- Body of a hand press; carries 4.45 kN between ram and table. 2,000 a year, indoors.
- Datum: vertical ram axis and bench top. "Behind" is away from the front cover.
- Ram: 19 mm square, guided from about 142 to 210 mm up; enters from the front.
- Pinion shaft: axis 21.5 mm behind, 171 mm up. Journal 31.95 mm, 16 to 38 mm out on the lever side; 31.5 mm teeth to a shoulder 12 mm out on the far side; then a 17.95 mm journal to a collar 33.2 mm out.
- Front cover: 46 x 67 mm, its inner face 12 mm in front, centred 176 mm up; four M6 at 33 x 54 mm.
- Far side, into the ram: M6 screws 1 mm behind, 158 and 194 mm up; M8 stop 4.5 mm in front, 176 mm up.
- Die block: rests 33 mm up; 6 mm pins 16 mm behind, 26 mm each side. Shafts hang through.
- Reach 65 mm; base within 250 x 120 mm; two M12 bench bolts.

The load sits in front of the column, so the frame is a C in bending. Cast iron suits it: one sand casting gives column, head and base, and the shaft can run directly in oiled iron.

- The throat is 76 mm. An 82 x 10 mm flange takes the tension and a 16 mm web the compression, at about 11 MPa of tension.
- The base works hardest: 4,450 x 76 = 338 N m on a 10 mm deck with 9 mm walls, about 29 MPa of tension.
- The mould parts along the web, with 1.5° of draft. Cores form the table gap and the hollow base. The bench bosses are cored too, so that they freeze with the walls.
- A 32 mm bore steps to 18 mm, so the shaft enters from one side and seats on the step.
- The ram channel is 19.1 mm wide and open at the front, so a cutter reaches it.
- The 44 mm table gap opens forward for hanging shafts.

CAD program (build123d, mm):

```python
"""Frame."""

from math import acos, cos, pi, radians, sin, tan
from build123d import *

DRAFT, BLEND, STOCK, FOOT_STOCK = 1.5, 3, 3, 4
BASE_FRONT, BASE_BACK, BASE_W, BASE_H = -33, 175, 100, 36
BASE_FRONT_R, BASE_BACK_R, RIM_R = 20, 12, 5
THROAT, THROAT_R = 76, 50
FLANGE_T, FLANGE_W, FLANGE_FOOT_R = 10, 82, 3.5
FLANGE_NOSE_W, FLANGE_NOSE_L, FLANGE_NOSE_R = 24, 36, 20
WEB_T, WEB_R, WEB_Z = 16, 85, 163
HEAD_FACE, HEAD_W, HEAD_LOW, HEAD_TOP = -12, 46, 142, 210
HEAD_R, HEAD_CORNER_R = 31, 20
HEAD_Z = (HEAD_LOW + HEAD_TOP) / 2
BOSS_D, BOSS_Y = 48, 39
FAR_BOSS_D, FAR_BOSS_Y = 30, 33
TABLE_Z, TABLE_BACK, GAP_W = 33, 37, 44
BENCH_X, BENCH_PITCH, BENCH_D = 128, 54, 14
HOLLOW_FRONT, HOLLOW_WALL, HOLLOW_H, HOLLOW_R = 46, 9, 26, 6  # cored underside
BENCH_BOSS_D, BENCH_CORE_D = 34, 22  # the bosses are cored from below, so that they freeze with the walls
OIL_D, OIL_Y = 3, 28.5  # an oil hole in each boss
MODULE = 2
TEETH = 13
SHIFT = 0.5
PITCH_R = MODULE * TEETH / 2
RAM_W = 19
RAM_PLAY = 0.1
RACK_LINE = RAM_W / 2 - MODULE
GROOVE_X = -4.5
PINION_X, PINION_Z = RACK_LINE + PITCH_R + SHIFT * MODULE, 171
BORE_D = 32
FAR_BORE_D = 18
BORE_CHAMFER = 0.8
SHOULDER = -12
PLATE_H = 67
BOLT_PITCH_Y = 33
BOLT_PITCH_Z = 54
BOLT_TAP_L, BOLT_DRILL_L = 15.5, 19
SIDE_X, SIDE_PITCH, SEAT_D, SEAT_Y = 1, 36, 16, 21  # side screws, of brass so that they don't score the ram
PIN_X, PIN_PITCH = 16, 52  # two pins keep the die's slot under the ram
PIN_HOLE_D = 7
M6 = 6
M6_CORE = 5
M8 = 8
EDGE, DRILL_POINT = 0.5, 140
FRONT = Plane((HEAD_FACE, 0, HEAD_Z), x_dir=(0, -1, 0), z_dir=(-1, 0, 0)).location  # the head's face
SIDE_SEATS = [Location((SIDE_X, SEAT_Y, HEAD_Z + side * SIDE_PITCH / 2), (-90, 0, 0)) for side in (-1, 1)]
STOP = Location((GROOVE_X, RAM_W / 2, HEAD_Z), (-90, 0, 0))  # where the stop screw enters the ram's flank
PINS = [(PIN_X, side * PIN_PITCH / 2) for side in (-1, 1)]
UP = (Align.CENTER, Align.CENTER, Align.MIN)
DOWN = (Align.CENTER, Align.CENTER, Align.MAX)


def point_length(d):
    return d / 2 / tan(radians(DRILL_POINT / 2))


def drilled(d, depth):
    """A blind hole down from z = 0, ending in the drill's point."""
    with BuildPart() as hole:
        with BuildSketch(Plane.XZ):
            Polygon((0, 0), (0, -depth - point_length(d)), (d / 2, -depth), (d / 2, 0), align=None)
        revolve(axis=Axis.Z)
    return hole.part


def drafted(outline, width):
    """The near half of a cast body: its outline drawn out from the parting plane."""
    with BuildPart() as body:
        extrude(outline, width / 2, dir=(0, -1, 0))
        draft([f for f in body.faces() if abs(f.normal_at().Y) < 0.5], Plane.XZ, DRAFT)
    return body.part


def side_edges(body):
    return body.faces().sort_by(Axis.Y)[0].edges()


def cast_base():
    with BuildSketch(Plane.XZ) as outline:
        with Locations((BASE_FRONT, -FOOT_STOCK)):
            Rectangle(BASE_BACK - BASE_FRONT, BASE_H + FOOT_STOCK, align=Align.MIN)
    with BuildPart() as base:
        add(drafted(outline.sketch, BASE_W))
        fillet(side_edges(base).sort_by(Axis.X)[0], BASE_FRONT_R)
        fillet(side_edges(base).sort_by(Axis.X)[-1], BASE_BACK_R)
    return base.part


def cast_flange():
    """The wide rib along the throat; it narrows into the head."""
    x, z, back, top = THROAT - THROAT_R, HEAD_LOW - THROAT_R, THROAT + FLANGE_T, HEAD_LOW + FLANGE_T
    with BuildSketch(Plane.XZ) as outline:
        with BuildLine():
            Polyline((x, top), (0, top), (0, HEAD_LOW), (x, HEAD_LOW))
            RadiusArc((x, HEAD_LOW), (THROAT, z), THROAT_R)
            Polyline((THROAT, z), (THROAT, BASE_H / 2), (back, BASE_H / 2), (back, z))
            RadiusArc((x, top), (back, z), THROAT_R + FLANGE_T)
        make_face()
    with BuildPart() as flange:
        add(drafted(outline.sketch, FLANGE_W))
        with BuildSketch():
            with BuildLine():
                nose, heel = (0, -FLANGE_NOSE_W / 2), (BASE_BACK, -FLANGE_W / 2)
                FilletPolyline(nose, (FLANGE_NOSE_L, -FLANGE_W / 2), heel, radius=FLANGE_NOSE_R)
                Polyline(heel, (BASE_BACK, 0), (0, 0), nose)
            make_face()
        extrude(amount=HEAD_TOP, dir=(0, 0, 1), mode=Mode.INTERSECT)
        side = [e for f in flange.faces() if f.normal_at().Y < -0.5 for e in f.edges()]
        fillet([e for e in side if side.count(e) == 1 and e.center().X > 1 and e.center().Z > BASE_H], BLEND)
    return flange.part


def cast_head():
    """Square at the front; at the back it slopes down round the pinion and flares into the flange."""
    lean = pi / 2 - acos(HEAD_R / (HEAD_TOP - PINION_Z))
    crown, back = (PINION_X, HEAD_TOP), (PINION_X + HEAD_R, PINION_Z)
    shoulder = (PINION_X + HEAD_R * cos(lean), PINION_Z + HEAD_R * sin(lean))
    bend = Vector(THROAT - THROAT_R, HEAD_LOW - THROAT_R)
    root = bend + Vector(THROAT_R + FLANGE_T / 2, 0).rotate(Axis.Z, 45)
    with BuildSketch(Plane.XZ) as outline:
        with BuildLine():
            Polyline((bend.X, HEAD_LOW), (HEAD_FACE - STOCK, HEAD_LOW), (HEAD_FACE - STOCK, HEAD_TOP), crown, shoulder)
            RadiusArc(shoulder, back, HEAD_R)
            TangentArc(back, root, tangent=(0, -1))
            TangentArc((bend.X, HEAD_LOW), root, tangent=(1, 0))
        make_face()
        fillet(outline.vertices().sort_by_distance(crown)[0], HEAD_CORNER_R)
    with BuildPart() as head:
        add(drafted(outline.sketch, HEAD_W))
        fillet([e for e in side_edges(head) if e.center().Z > HEAD_LOW + BLEND and e.center().X > HEAD_FACE], BLEND)
    return head.part


def cast_web():
    x, z, r = THROAT - THROAT_R, HEAD_LOW - THROAT_R, THROAT_R + FLANGE_T / 2
    nose = (BASE_BACK - 2 * WEB_R, WEB_Z)
    with BuildSketch(Plane.XZ) as outline:
        with BuildLine():
            Polyline((x + r, z), (x + r, BASE_H / 2), (BASE_BACK, BASE_H / 2), (BASE_BACK, WEB_Z))
            CenterArc((BASE_BACK - WEB_R, WEB_Z), WEB_R, 0, 180)
            Line(nose, (x, z + r))
            RadiusArc((x, z + r), (x + r, z), r)
        make_face()
    return drafted(outline.sketch, WEB_T)


def cast_boss(d, height, rim):
    """A bearing boss standing on z = 0, blended at its root."""
    root = d / 2 + height * tan(radians(DRAFT))
    with BuildPart() as boss:
        with BuildSketch(Plane.XZ) as section:
            with BuildLine():
                FilletPolyline((root + BLEND, 0), (root, 0), (d / 2, height), radius=BLEND)
                Polyline((d / 2, height), (0, height), (0, -BLEND), (root + BLEND, -BLEND), (root + BLEND, 0))
            make_face()
            fillet(section.vertices().sort_by_distance((d / 2, height))[0], rim)
        revolve(axis=Axis.Z)
    return boss.part


def make_frame_blank():
    """The frame as it is moulded, with its machining stock and without its cores."""
    column, nose = cast_flange().split(Plane.YZ.offset(THROAT - THROAT_R), Keep.BOTH)
    with BuildPart() as frame:
        add(cast_base())
        add(column)
        fillet([e for e in frame.edges(Select.NEW) if e.center().Y < -1], FLANGE_FOOT_R)
        add(cast_head())
        fillet([e for e in frame.edges(Select.NEW) if e.center().Y < -1 and e.center().X > THROAT - THROAT_R + 1], FLANGE_FOOT_R)
        add(nose)
        add(cast_web())
        fillet([e for e in frame.edges(Select.NEW) if e.center().Y < 0.01 - WEB_T / 2], BLEND)
        fillet(frame.edges().sort_by_distance((BASE_BACK - WEB_R, -WEB_T / 2, WEB_Z + WEB_R))[0], RIM_R)
        mirror(about=Plane.XZ)
        with Locations(Plane((PINION_X, -HEAD_W / 2, PINION_Z), z_dir=(0, -1, 0))):
            add(cast_boss(BOSS_D, BOSS_Y - HEAD_W / 2, BLEND / 2))
        with Locations(Plane((PINION_X, HEAD_W / 2, PINION_Z), z_dir=(0, 1, 0))):
            add(cast_boss(FAR_BOSS_D, FAR_BOSS_Y + STOCK - HEAD_W / 2, BLEND / 2))
    return frame.part


def gap_outline(length):
    """The open slot in the table, round about the ram's axis."""
    with BuildSketch() as gap:
        SlotCenterPoint((-length, 0), (0, 0), GAP_W)
    return gap.sketch


def make_hollow():
    """The room under the base, which leaves a hollow boss round each bench hole."""
    with BuildPart() as hollow:
        with BuildSketch(Plane.XY.offset(-FOOT_STOCK - 1)) as plan:
            with Locations((HOLLOW_FRONT, 0)):
                Rectangle(BASE_BACK - HOLLOW_WALL - HOLLOW_FRONT, BASE_W - 2 * HOLLOW_WALL, align=(Align.MIN, Align.CENTER))
            with GridLocations(0, BENCH_PITCH + BASE_W, 1, 2), Locations((BENCH_X, 0)):
                SlotCenterToCenter(BASE_W, BENCH_BOSS_D, rotation=90, mode=Mode.SUBTRACT)
            fillet([v for v in plan.vertices() if abs(v.Y) > BENCH_PITCH / 2 + 1], HOLLOW_R)
        extrude(amount=HOLLOW_H + FOOT_STOCK + 1)
        draft([f for f in hollow.faces() if abs(f.normal_at().Z) < 0.5], Plane.XY, DRAFT)
        fillet(hollow.edges().group_by(Axis.Z)[-1], BLEND)
        with BuildSketch(Plane.XY.offset(-FOOT_STOCK - 1)):
            with GridLocations(0, BENCH_PITCH, 1, 2), Locations((BENCH_X, 0)):
                Circle(BENCH_CORE_D / 2)
        extrude(amount=HOLLOW_H + FOOT_STOCK + 1, taper=DRAFT)
        fillet(hollow.edges(Select.LAST).group_by(Axis.Z)[-1], BLEND)
    return hollow.part


big = 2 * BASE_BACK
with BuildPart() as frame:
    add(make_frame_blank())
    add(make_hollow(), mode=Mode.SUBTRACT)
    extrude(gap_outline(BASE_W), BASE_H + 1, both=True, mode=Mode.SUBTRACT)

    # Foot, table and bench holes
    split(bisect_by=Plane.XY)
    with Locations((TABLE_BACK, 0, TABLE_Z)):
        Box(big, big, BASE_H, align=(Align.MAX, Align.CENTER, Align.MIN), mode=Mode.SUBTRACT)
    with BuildSketch():
        with GridLocations(0, BENCH_PITCH, 1, 2), Locations((BENCH_X, 0)):
            Circle(BENCH_D / 2)
        with Locations(PINS):
            Circle(PIN_HOLE_D / 2)
    extrude(amount=BASE_H, mode=Mode.SUBTRACT)

    # Head: face, ram channel and the plate's bolt holes
    with Locations((HEAD_FACE, 0, HEAD_Z)):
        Box(big, big, 2 * PLATE_H, align=(Align.MAX, Align.CENTER, Align.CENTER), mode=Mode.SUBTRACT)
    with Locations(((RAM_W + RAM_PLAY) / 2, 0, HEAD_Z)):
        Box(big, RAM_W + RAM_PLAY, 2 * PLATE_H, align=(Align.MAX, Align.CENTER, Align.CENTER), mode=Mode.SUBTRACT)
    with Locations(FRONT), GridLocations(BOLT_PITCH_Y, BOLT_PITCH_Z, 2, 2):
        Cylinder(M6 / 2, BOLT_TAP_L, align=DOWN, mode=Mode.SUBTRACT)
        add(drilled(M6_CORE, BOLT_DRILL_L), mode=Mode.SUBTRACT)

    # Stepped pinion bore, far boss face and oil holes
    with BuildSketch(Plane.XY.offset(PINION_Z)):
        with Locations((PINION_X, 0)):
            r, far, step, end = BORE_D / 2, FAR_BORE_D / 2, -SHOULDER, FAR_BOSS_Y + STOCK
            Polygon((0, -BOSS_Y), (r + BORE_CHAMFER, -BOSS_Y), (r, BORE_CHAMFER - BOSS_Y), (r, step), (far + EDGE, step),
                    (far, step + EDGE), (far, FAR_BOSS_Y), (FAR_BOSS_D / 2 + 1, FAR_BOSS_Y), (FAR_BOSS_D / 2 + 1, end), (0, end), align=None)
    revolve(axis=Axis((PINION_X, 0, PINION_Z), (0, 1, 0)), mode=Mode.SUBTRACT)
    with Locations((PINION_X, 0, PINION_Z)), GridLocations(0, 2 * OIL_Y, 1, 2):
        Cylinder(OIL_D / 2, BOSS_D, align=UP, mode=Mode.SUBTRACT)

    # Side screws and stop screw, through the far cheek
    with Locations(*SIDE_SEATS):
        Cylinder(SEAT_D / 2, FAR_BOSS_Y, align=UP, mode=Mode.SUBTRACT)
        Cylinder(M6 / 2, SEAT_Y, align=DOWN, mode=Mode.SUBTRACT)
    with Locations(STOP):
        Cylinder(M8 / 2, HEAD_W / 2, align=UP, mode=Mode.SUBTRACT)

result = frame.part
```
